A drone's two batteries ride in a cage 225 mm high, with an upright at each corner and one in the middle of the front and rear. One design should serve all six places, 720 pieces a year. Heights count from the floor plate, which offers one M4 clearance hole under each upright's centre. The front sheet is screwed on with M4 at 19, 116 and 214 mm, the rear one at 214 mm, and the side sheets, square to them, at 30 and 203 mm. The rear middle upright stands between the batteries, which are 13 mm apart. If the batteries, 20 kg together, slide back at 2 g, they push on a gate held at 19 mm on the three rear uprights, with up to 250 N on the middle one. The cage is open to spray.

Square bar gives each sheet a flat face to lie on. I use 10 mm 6061-T6, which passes between the batteries with 1.5 mm to spare on each side. It is sawn to 225 mm, drilled and tapped in a jig, tumbled and anodised.

All cross holes are M4 and go right through, in both directions. So the same post fits left, right, front, rear and middle, and can't be put in back to front. The two sets of holes are 11 mm apart at the ends, so they never meet. The bottom thread is 10 mm deep and its core ends well below the first cross hole.

The gate's 250 N at 19 mm bends the middle post by about 4.3 N m between the floor and the top screw. With the hole taken out, the section sees about 43 MPa.

The model, in build123d:

```python
"""Cage post."""

from functools import cache
from build123d import *

PITCH = {3: 0.5, 4: 0.7, 5: 0.8, 6: 1}
CAGE_H = 225
POST_W = 10
END_ROWS = (19, 116, 214)
SIDE_ROWS = (30, 203)
X, Y, Z = Vector(1, 0, 0), Vector(0, 1, 0), Vector(0, 0, 1)
UP = (Align.CENTER, Align.CENTER, Align.MIN)


def at(point, way=Z):
    """The place whose z points along way."""
    return Plane(point, z_dir=way).location


def rod(point, way, d, length, mode=Mode.ADD):
    with Locations(at(point, way)):
        Cylinder(d / 2, length, align=UP, mode=mode)


def hole(point, way, d, depth):
    rod(point, way, d, depth, Mode.SUBTRACT)


def cross_hole(point, way, d, length=80):
    hole(Vector(point) - way * (length / 2), way, d, length)


def tapped(point, way, m, depth):
    """A blind thread, and its core hole three pitches deeper."""
    hole(point, way, m, depth)
    hole(point, way, m - PITCH[m], depth + 3 * PITCH[m])


POST_THREAD = 10


@cache
def make_cage_post():
    with BuildPart() as p:
        Box(POST_W, POST_W, CAGE_H, align=UP)
        tapped((0, 0, 0), Z, 4, POST_THREAD)
        for rows, way in ((END_ROWS, Y), (SIDE_ROWS, X)):
            for z in rows:
                cross_hole((0, 0, z), way, 4)
    return p.part


result = make_cage_post()
```
